This carrier for a 16 kg bench instrument, 200 a year, takes 50 N pushes front and rear under a cover 457 mm wide, 420 deep and 208.5 high inside, falling at 30° to 184.2 in front, with M4 side screws at y 26 and 394, z 10. The cover rests on 1 mm pads on the rear wall's top return, and has a rib 1 mm behind that return and another 0.2 mm behind the front wall's. From the rear foot edge's middle (x across, y forward, z up), the floor takes M6 feet at (±203,27) and (±203,393); M4 at (95±27,240±27), (−95,25), (−95,92), (56,25), (97,92), (−32±13,100), (188,245±23.8), (188±30,318) and (110,40…140 by 20); M3 at (176,130±27.5), (−40,166), (−24,206), (−135±60,230±40), (−83,230±53). In (x,z), the rear takes 10 mm gas ports at (30,37), (82,37), (82,14), a 48×28 inlet at (155,50), M3 at z±20, a 13.1×5.7 USB nose at (155,86), M3 at x±14, a 19 mm socket at (202,85), M3 at ±11.5, and 10 L/s exhaust over x −117…135, z 77…189; the front shows a 156×88 screen at (−115,105), M3 at ±93,±45.

Nearly everything bolts to the floor or the two end walls, so one folded sheet carries it all and needs no joints between them. It is 1.52 mm steel DC01, laser-cut, bent in ten strokes and painted white, with threads and earth points masked.

Returns that reach 14 mm inwards stiffen the top and side edges of both walls against the 50 N push. The side returns don't join the floor, so a pushed wall leans in at its foot until its top return meets the cover's rib, which backs it. The front wall's top return slopes at 30°, so the cover's bevel can lie on it. The floor's lips are 20 mm high and stand 0.5 mm further out than the walls: the cover's sides touch the lips, not the walls, and the side screws go into them.

Sheet this thin holds few threads, so many holes are sized for pressed-in nuts, studs and standoffs; the rest of the floor's holes are clearance holes for screws from below.

The exhaust leaves by 32 slots of 36 x 3 mm in seven staggered rows. They open 3,390 mm², so 10 L/s passes at about 3 m/s.

CAD program (FreeCAD, mm):

```python
"""Chassis."""

import FreeCAD as App
import Part
from FreeCAD import Vector
from math import cos, radians, tan

W, D, H = 460, 420, 210
T, R = 1.52, 1.5                                    # sheet, inside radius of all bends
BEND, SEAM = R + T, 0.5                             # seams leave room for the brake's scatter and the powder
BEVEL_H, BEVEL_ANGLE = 24, 30
SLOPE = tan(radians(BEVEL_ANGLE))
HALF = W / 2 - T                                    # half the floor, whose lips the cover's sides spring against
WALL = HALF - SEAM                                  # half a wall
REAR_H, FRONT_H = H - T - 1, H - BEVEL_H - T / cos(radians(BEVEL_ANGLE))
RETURN, LIP = 14, 20                                # flanges of the walls and of the floor
FOOT_IN = 27
FEET = [(s * (W / 2 - FOOT_IN), y) for s in (-1, 1) for y in (FOOT_IN, D - FOOT_IN)]
COVER_SCREWS = [(26, 10), (D - 26, 10)]             # y, z
SLOT_W, REAR_SLOT, REAR_PITCH, ROW_PITCH, ROW_Z, STAGGER_Z = 3, 36, 47.5, 23.5, 81.5, 91.5
DECK_X = 95
CLEAR = {2: 2.2, 3: 3.4, 4: 4.5}
CLINCH = {3: (4.2, 6.3, 1.5), 4: (5.4, 7.9, 2), 6: (8.7, 11.1, 4)}      # shank, body, height
GAS_PORTS = [(30, 37), (82, 37), (82, 14)]          # oxygen, nitrogen, shield gas
INLET = (155, 50)
INLET_BODY = (48, 28)
INLET_SCREWS = [(0, -20), (0, 20)]
USB, USB_SCREWS = (155, 86), [(-14, 0), (14, 0)]
ROUND, ROUND_BODY = (202, 85), 19
ROUND_SCREWS = [(x, y) for x in (-11.5, 11.5) for y in (-11.5, 11.5)]   # MIL-DTL-5015 shell size 14S
GAS_THREAD = 10
CELL = (DECK_X, 240)
LEGS = [(x, y) for x in (-27, 27) for y in (-27, 27)]
POSTS = [(-95, 25), (-95, 92), (56, 25), (97, 92)]
MANIFOLD = (-32, 100)
MANIFOLD_SCREWS = [(0, -13), (0, 13)]
METER = (MANIFOLD[0], 186)
METER_SCREWS = [(-8, -20), (8, 20)]
SUPPLY, SUPPLY_SCREWS = (176, 130), [(0, -27.5), (0, 27.5)]
RELAY = (188, 245)
RELAY_SCREWS = [(0, -23.8), (0, 23.8)]
SAFETY = (188, 318)
SAFETY_SCREWS = [(-30, 0), (30, 0)]
BOARD = (-135, 230)
BOARD_SCREWS = [(x, y) for x in (-60, 60) for y in (-40, 40)]
SHIELD_X = 52
SHIELD_SCREWS = [(0, -53), (0, 53)]
SCREEN, WINDOW, SCREEN_STUDS = (-115, 105), (156, 88), [(x, y) for x in (-93, 93) for y in (-45, 45)]
EARTHS = [(110, 40 + 20 * i) for i in range(6)]     # a stud each for inlet, deck, cover, supply, cooler and heater

X, Y, Z = Vector(1, 0, 0), Vector(0, 1, 0), Vector(0, 0, 1)


def about(centre, points):
    return [(centre[0] + x, centre[1] + y) for x, y in points]


FLOOR_NUTS = about(RELAY, RELAY_SCREWS) + about(SAFETY, SAFETY_SCREWS)
WALL_NUTS = about(INLET, INLET_SCREWS) + about(ROUND, ROUND_SCREWS)
FLOOR_M4 = about(MANIFOLD, [(y, x) for x, y in MANIFOLD_SCREWS]) + POSTS + about(CELL, LEGS)
FLOOR_M3 = about(SUPPLY, SUPPLY_SCREWS) + about(METER, METER_SCREWS)
SHIELD = (BOARD[0] + SHIELD_X, BOARD[1])


def strip(origin, x_dir, y_dir, corners, length):
    """Sheet bent round its outer corners, which turn left, and drawn out to both sides of the plane."""
    axis = x_dir.cross(y_dir)
    base = origin - axis * (length / 2)
    outer = [base + x_dir * x + y_dir * y for x, y in corners]
    normals = [axis.cross((b - a).normalize()) for a, b in zip(outer, outer[1:])]
    sides = []
    for depth, radius in ((0, BEND), (T, R)):
        side = []
        start = outer[0] + normals[0] * depth
        for p, m, n in zip(outer[1:-1], normals, normals[1:]):
            centre = p + (m + n) * (BEND / (1 + m.dot(n)))
            a, b = centre - m * radius, centre - n * radius
            middle = centre - (m + n).normalize() * radius
            side.append(Part.LineSegment(start, a).toShape())
            side.append(Part.Arc(a, middle, b).toShape())
            start = b
        side.append(Part.LineSegment(start, outer[-1] + normals[-1] * depth).toShape())
        sides.append(side)
    first = Part.LineSegment(outer[0] + normals[0] * T, outer[0]).toShape()
    last = Part.LineSegment(outer[-1], outer[-1] + normals[-1] * T).toShape()
    section = Part.Face(Part.Wire(sides[0] + [last] + sides[1][::-1] + [first]))
    return section.extrude(axis * length)


def window(centre, y, width, height, radius):
    """Cutter for a rounded opening in a wall whose rear face is at y."""
    box = Part.makeBox(width, T, height, Vector(centre[0] - width / 2, y, centre[1] - height / 2))
    corners = [e for e in box.Edges if abs(e.tangentAt(e.FirstParameter).y) > 0.9]
    return box.makeFillet(radius, corners)


def slot(x, z):
    """Cutter for a vent slot in the rear wall."""
    a, r = (REAR_SLOT - SLOT_W) / 2, SLOT_W / 2
    p1, p2 = Vector(x - a, 0, z - r), Vector(x + a, 0, z - r)
    p3, p4 = Vector(x + a, 0, z + r), Vector(x - a, 0, z + r)
    outline = Part.Wire([
        Part.LineSegment(p1, p2).toShape(),
        Part.Arc(p2, Vector(x + a + r, 0, z), p3).toShape(),
        Part.LineSegment(p3, p4).toShape(),
        Part.Arc(p4, Vector(x - a - r, 0, z), p1).toShape(),
    ])
    return Part.Face(outline).extrude(Y * T)


def wall_holes(points, y, diameter):
    """Cutters for round holes in a wall whose rear face is at y."""
    return [Part.makeCylinder(diameter / 2, T, Vector(x, y, z), Y) for x, z in points]


def floor_holes(points, diameter):
    return [Part.makeCylinder(diameter / 2, T, Vector(x, y, 0), Z) for x, y in points]


chassis = strip(Vector(0, 0, 0), Y, Z,
                [(RETURN, REAR_H), (0, REAR_H), (0, 0), (D, 0), (D, FRONT_H),
                 (D - RETURN, FRONT_H + RETURN * SLOPE)], 2 * (WALL - BEND))
chassis = chassis.multiFuse([
    strip(Vector(0, D / 2, 0), X, Z,
          [(-HALF, LIP), (-HALF, 0), (HALF, 0), (HALF, LIP)], D - 2 * RETURN - 2),
    strip(Vector(0, 0, REAR_H / 2), X, Y,
          [(-WALL, RETURN), (-WALL, 0), (WALL, 0), (WALL, RETURN)], REAR_H - 2 * BEND),
    strip(Vector(0, 0, FRONT_H / 2), X, Y,
          [(WALL, D - RETURN), (WALL, D), (-WALL, D), (-WALL, D - RETURN)], FRONT_H - 2 * BEND),
]).removeSplitter()

# rear wall
cutters = []
for z, columns, rows in ((ROW_Z, 5, 4), (STAGGER_Z, 4, 3)):
    for i in range(columns):
        for j in range(rows):
            cutters.append(slot((i - (columns - 1) / 2) * REAR_PITCH, z + j * ROW_PITCH))
cutters.append(window(INLET, 0, INLET_BODY[0] + 0.4, INLET_BODY[1] + 0.4, 1))
cutters.append(window(USB, 0, 13.5, 6, 0.5))
cutters += wall_holes(GAS_PORTS, 0, GAS_THREAD + 0.5)
cutters += wall_holes([ROUND], 0, ROUND_BODY + 0.5)
cutters += wall_holes(WALL_NUTS, 0, CLINCH[3][0])
cutters += wall_holes(about(USB, USB_SCREWS), 0, CLEAR[3])
chassis = chassis.cut(cutters)

# screen window
cutters = [window(SCREEN, D - T, *WINDOW, 2)]
cutters += wall_holes(about(SCREEN, SCREEN_STUDS), D - T, 3)
chassis = chassis.cut(cutters)

# fixings in the floor
cutters = floor_holes(FEET, CLINCH[6][0])
cutters += floor_holes(FLOOR_NUTS, CLINCH[4][0])
cutters += floor_holes(about(BOARD, BOARD_SCREWS) + about(SHIELD, SHIELD_SCREWS), CLINCH[3][0])
cutters += floor_holes(FLOOR_M4, CLEAR[4])
cutters += floor_holes(FLOOR_M3, CLEAR[3])
cutters += floor_holes(EARTHS, 4)
chassis = chassis.cut(cutters)

chassis = chassis.cut([
    Part.makeCylinder(CLINCH[4][0] / 2, 2 * HALF, Vector(-HALF, y, z), X) for y, z in COVER_SCREWS
])

result = chassis
Part.show(result)
```
